Two thin side plates carry the rollers of a 60 mm mecanum wheel. This part joins them and passes on the drive. Distances are from the wheel's middle.

- The plates' inner seats lie 15.2 mm out on each side. Each is the floor of an embossed recess, 1.2 mm deep and 29.5 mm across at the floor, which the hub must enter. Each plate is 1.5 mm thick, with a 16 mm centre hole.
- On a 23 mm circle each plate has a 3.5 mm hole at 0 degrees and 2.7 mm holes at 120 and 240, for M2.5 screws. The screws reach 6.5 mm past the outer seat and 7.5 mm past the inner one.
- The plates must line up with each other and fit only one way.
- On the inner side a drive flange with an 11.96 mm pilot enters from 16.7 to 13.2 mm, and must run true.
- The rollers leave a 34 mm circle free.
- Load: 41 N at the rim, or 82 N when the base rocks, and 0.59 N m. Low weight is welcome. Yearly need: 8,000.

Everything here is concentric except the screws, so the hub is turned from aluminium 6061 bar in two chuckings, and its threads are drilled in a jig. At 28.5 mm across it stays 2.75 mm clear of the rollers, and 0.5 mm clear of the wall of each plate's recess.

Its shoulders are 30.4 mm apart and set the plates' distance. Spigots of 15.9 mm centre the plates. The inner spigot is only 1 mm high, less than the plate's thickness, so the drive flange clamps the plate and not the spigot. A 12 mm seat, 4 mm deep, takes the flange's pilot with 0.04 mm of play.

Each face has three M2.5 threads, 8.5 mm deep. Round the first is a 3.5 mm seat, 2.7 mm deep, for a hollow spring pin 4 mm long. The pin stands 1.3 mm into the plate's 3.5 mm hole, while its screw passes through it. That fixes the angle and rules out the two wrong positions.

An 11.5 mm core bore takes out about 6 g.

The model, in CadQuery:

```python
"""Hub."""

from math import cos, radians, sin, tan
import cadquery as cq


def polar(r, angle, about=(0, 0)):
    return about[0] + r * cos(radians(angle)), about[1] + r * sin(radians(angle))


WHEEL_W = 31
PLATE_T = 1.5
EMBOSS_H = 1.2
PLATE_IN = WHEEL_W / 2 - PLATE_T  # the wheel's middle to a plate's inner face
HUB_D, SPIGOT_D, HUB_HOLE = 28.5, 15.9, 4.2
HUB_PCD = 23
HUB_SCREWS = 3
HUB_SCREW = 2.5
HUB_TAP_L = 8.5
HUB_DRILL_L = 10.5
DOWEL_D = 3.5
DOWEL_SEAT_L = 2.7
HUB_HALF = PLATE_IN + EMBOSS_H
HUB_FACE = HUB_HALF + PLATE_T
INNER_SPIGOT_H = 1
HUB_CORE_D = 11.5
HUB_CORE_L = 25
PILOT_D = 12
PILOT_SEAT_L = 4
EDGE = 0.3  # chamfers of the turned pieces
HUB_SCREWS_AT = [polar(HUB_PCD / 2, k * 360 / HUB_SCREWS) for k in range(HUB_SCREWS)]
DOWEL_AT = HUB_SCREWS_AT[0]

r, spigot, seat, c = HUB_D / 2, SPIGOT_D / 2, PILOT_D / 2, EDGE
inner = -HUB_HALF - INNER_SPIGOT_H
hub = (
    cq.Workplane("XZ")
    .polyline([
        (seat + c, inner), (spigot - c, inner), (spigot, inner + c), (spigot, -HUB_HALF), (r - c, -HUB_HALF), (r, c - HUB_HALF),
        (r, HUB_HALF - c), (r - c, HUB_HALF), (spigot, HUB_HALF), (spigot, HUB_FACE - c), (spigot - c, HUB_FACE),
        (HUB_HOLE / 2, HUB_FACE), (HUB_HOLE / 2, inner + HUB_CORE_L + (HUB_CORE_D - HUB_HOLE) / 2 * tan(radians(31))),
        (HUB_CORE_D / 2, inner + HUB_CORE_L), (HUB_CORE_D / 2, inner + PILOT_SEAT_L), (seat, inner + PILOT_SEAT_L), (seat, inner + c),
    ])
    .close()
    .revolve(360, (0, 0, 0), (0, 1, 0))
)
for side in (cq.Plane((0, 0, HUB_HALF), (1, 0, 0), (0, 0, 1)), cq.Plane((0, 0, -HUB_HALF), (1, 0, 0), (0, 0, -1))):
    hub = (
        hub.copyWorkplane(cq.Workplane(side))
        .pushPoints(HUB_SCREWS_AT).hole(HUB_SCREW, HUB_TAP_L)  # M2.5
        .pushPoints(HUB_SCREWS_AT).hole(HUB_SCREW - 0.45, HUB_DRILL_L)
        .pushPoints([DOWEL_AT]).hole(DOWEL_D, DOWEL_SEAT_L)
    )

result = hub
```
